Upper leg of a six-legged toy, 1.2 million a year. Work in the leg's plane from the hip: x outward, y up.

At the hip it is clamped between two half domes of 26 mm radius, 3.2 mm apart, by 2.6 mm screws at (15.5, 9) and (15, −5). It leaves them through an opening from y −6.5 to 17.3. The knee is at (70, 16). There the lower leg's two halves close on it, 3.3 mm apart, round a 5.8 mm post; their knee drums are 21 mm across and will be shaped to grip your outline, as the knee mustn't turn.

The foot is at (95, −93) and carries 9 N. When somebody holds it, the drive pushes 21 N sideways before it slips. It should look like armour, not a stick.

The sideways push decides the section. At the dome's edge it bends the leg with 21 × (95 − 26) = 1,450 N mm. The clamping gap leaves only a 3.2 mm web there, 22 mm high, with 38 mm³ that way. It sees 38 MPa from bending alone, close to what ABS stands, and the low foot twists it as well, with 21 × (93 + 5) = 2,060 N mm. That adds 30 MPa of shear. Together they count as √(38² + 3 × 30²) = 64 MPa, and ABS yields at about 45, so in ABS this spot fails.

The web fits the gap at the knee too. It is only 15 mm high where it enters the drum, and the twist has grown to 21 × (93 + 16) = 2,290 N mm: 51 MPa of shear, which with the bending counts as 92 MPa, twice what ABS stands. So the leg is moulded in PA6 with 50% glass, which stands about 140 MPa even when moist, 1.5 times the knee's 92. It weighs about 11.5 g, nearly 4 g more than in ABS. Both spots still have to be tested in it. Between dome and knee the leg thickens to 14 mm, so that it doesn't bend and twist there as well. Three notches a side cut this back down to the web. What is left is a rail about 4 mm high along the top and slanting ribs under it: stiff sideways, without a thick lump that would sink, and with an armoured look.

Inside the dome the web's foot drops to y −9.5, 3 mm below the opening's edge. It ends nearly 5 mm short of the dome's 1.8 mm wall, so it is only a catch should the screws let go; while they hold, they take the load. The knee hole is 6.0 mm. The piece is symmetrical about its plane, and a plain two-part mould forms it, of hardened steel, since the glass would soon wear a soft one.

The part in OpenSCAD (millimetres):

```openscad
// Thigh, moulded in PA6 with 50% glass.

$fn = 192;

DRAFT = 1.0;
CLEAR = 2.9;
BOSS = 5.8;
DOME_R = 26;
DOME_SCREWS = [[15.5, 9], [15, -5]];
KNEE = [70, 16];
KNEE_D = 21;
WEB_HALF = 1.6;
THIGH_HALF = 7;
THIGH_WEB = [[11.6, -9.5], [17.5, -9.5], [19.5, -3.5], [27, -7], [35, -10], [56, 0], [63, 9], [65, 24], [20, 14.6], [12.6, 14.6]];
THIGH_BACK = [[27, -3.5], [60.5, 9.5], [59, 15], [62, 25], [21, 16]];
THIGH_NOTCHES = [
    [[20, 11.6], [29, -13], [39, -9], [31, 14]],
    [[34, 14.6], [41.4, -7], [49.5, -4], [42, 16.4]],
    [[45, 17], [52, -1], [58.4, 1.5], [56.8, 20.6]]
];
EPS = 0.01;

function lean(height, draft = DRAFT) = abs(height) * tan(draft);

// A round post or hole, d across at z0, that tapers toward z1.
module post(at, d, z0, z1, draft = DRAFT) {
    translate([at.x, at.y, z0])
        cylinder(h = z1 - z0, r1 = d / 2, r2 = d / 2 - lean(z1 - z0, draft));
}

module hole(at, d, z0, z1) {
    post(at, d, z0, z1, 0);
}

// A round recess, d across at z = 0, that widens upward and opens the face at z = 0.
module recess(at, d, height) {
    post(at, d - 2 * lean(EPS), -EPS, height, -DRAFT);
}

function normal(p, q) = [p.y - q.y, q.x - p.x] / norm(q - p);

// The counterclockwise polygon with each side moved inward.
function inset(points, by) =
    let (count = len(points))
    [for (i = [0 : count - 1])
        let (
            a = points[(i + count - 1) % count],
            b = points[i],
            c = points[(i + 1) % count],
            n = normal(a, b),
            m = normal(b, c)
        )
        b + (n + m) * (by / (1 + n * m))];

// A drafted extrusion: the outline lies at z0 and tapers toward z1.
module slab(points, z0, z1, draft = DRAFT) {
    count = len(points);
    foot = [for (p = points) [p.x, p.y, z0]];
    top = [for (p = inset(points, lean(z1 - z0, draft))) [p.x, p.y, z1]];
    polyhedron(
        points = z0 < z1 ? concat(foot, top) : concat(top, foot),
        faces = concat(
            [[for (i = [0 : count - 1]) i]],
            [[for (i = [0 : count - 1]) 2 * count - 1 - i]],
            [for (i = [0 : count - 1]) [i, i + count, (i + 1) % count + count]],
            [for (i = [0 : count - 1]) [i, (i + 1) % count + count, (i + 1) % count]]
        )
    );
}

module thigh_half() {
    difference() {
        union() {
            difference() {
                slab(THIGH_BACK, 0, THIGH_HALF, 5);
                for (gap = THIGH_NOTCHES)
                    slab(gap, THIGH_HALF + 0.1, -1, 5);
                recess([0, 0], 2 * DOME_R + 0.2, THIGH_HALF + 1);
                recess(KNEE, KNEE_D + 0.4, THIGH_HALF + 1);
            }
            slab(THIGH_WEB, 0, WEB_HALF);
            post(KNEE, KNEE_D - 5, 0, WEB_HALF);
        }
        hole(KNEE, BOSS + 0.2, -1, 3);
        for (at = DOME_SCREWS)
            hole(at, CLEAR, -1, 3);
    }
}

module thigh() {
    thigh_half();
    mirror([0, 0, 1]) thigh_half();
}

thigh();
```
